This is the first gear of a pool robot's track drive, running unlubricated in chlorinated water with some grit. It sits on an 8 mm stainless shaft with a flat 3 mm from the axis, 8.5 mm long from the shaft's end, where an M4 screw and washer hold it. It drives a plastic gear of 25 teeth, module 2.5, 20° pressure angle and −0.3 profile shift, 8 mm wide, at a centre distance of 46.25 mm. That gear's outer face is level with the shaft's end. Torque peaks at 2.5 N m in both directions, at about 72 rpm. We need 60,000 a year.

The centre distance leaves 12 teeth for this gear. Twelve teeth would be undercut without correction, since the limit is (17 − 12)/17 = 0.29. A shift of +0.3 cures that, and it balances the mate's −0.3, so the centres stay standard.

The bore settles the material. The flat is 5.3 mm wide, and only half of it resists each direction. At 2.5 N m over 8.5 mm of length the pressure at its edge exceeds 100 MPa, more than a moulded plastic could stand. I press the gear from 316L powder and sinter it, which forms teeth and flat in one stroke with no machining.

The shape is the same from end to end, as pressing likes it. It is 8.7 mm long, so it overlaps the mating gear on both sides. It stands 0.2 mm proud of the shaft's end, so the washer clamps the gear and not the shaft. The bore is 8.08 mm for a sliding fit.

The model, in CadQuery:

```python
"""Pinion."""

import math
import cadquery as cq

MODULE = 2.5
GEAR_FACE = 8
SHIFT = 0.3
PINION_TEETH = 12
PINION_FROM, PINION_TO = -0.5, GEAR_FACE + 0.2                      # from the gears' inner face
SHAFT_D = 8
SHAFT_FLAT = 3


def tan(degrees):
    return math.tan(math.radians(degrees))


def polar(r, degrees):
    return r * math.cos(math.radians(degrees)), r * math.sin(math.radians(degrees))


def gear_outline(plane, teeth, shift):
    """Involute teeth of 20 degrees with 0.4 of backlash to a pair; one tooth lies on +X."""
    pitch = MODULE * teeth / 2
    base, tip, root = pitch * math.cos(math.radians(20)), pitch + MODULE * (1 + shift), pitch - MODULE * (1.25 - shift)

    def involute(r):
        a = math.acos(min(base / r, 1))
        return math.degrees(math.tan(a) - a)

    def half(r):
        return math.degrees((MODULE * (math.pi / 2 + 2 * shift * tan(20)) - 0.2) / (2 * pitch)) + involute(pitch) - involute(r)

    radii = [max(base, root) + (tip - max(base, root)) * f for f in (0, 0.15, 0.4, 0.7, 1)]
    outline = plane.moveTo(*polar(root, -half(root)))
    for k in range(teeth):
        at = 360 * k / teeth
        if root < base:
            outline = outline.lineTo(*polar(base, at - half(base)))
        outline = (
            outline
            .spline([polar(r, at - half(r)) for r in radii[1:]], includeCurrent=True)
            .threePointArc(polar(tip, at), polar(tip, at + half(tip)))
            .spline([polar(r, at + half(r)) for r in radii[-2::-1]], includeCurrent=True)
        )
        if root < base:
            outline = outline.lineTo(*polar(root, at + half(base)))
        outline = outline.threePointArc(polar(root, at + 180 / teeth), polar(root, at + 360 / teeth - half(root)))
    return outline.close()


def pinion_bore(low, high):
    r, flat = (SHAFT_D + 0.08) / 2, SHAFT_FLAT + 0.04
    y = math.sqrt(r**2 - flat**2)
    return (
        cq.Workplane("XY", origin=(0, 0, low))
        .moveTo(flat, -y)
        .lineTo(flat, y)
        .threePointArc((-r, 0), (flat, -y))
        .close()
        .extrude(high - low)
    )


def make_pinion():
    """Of metal, since the edge of the shaft's flat bears on it with about 126 MPa at the peak of 2.5 N m; its screw clamps it to the end of the flat."""
    plane = cq.Workplane("XY", origin=(0, 0, PINION_FROM))
    return (
        gear_outline(plane, PINION_TEETH, SHIFT)
        .extrude(PINION_TO - PINION_FROM)
        .cut(pinion_bore(PINION_FROM, PINION_TO))
    )


result = make_pinion()
```
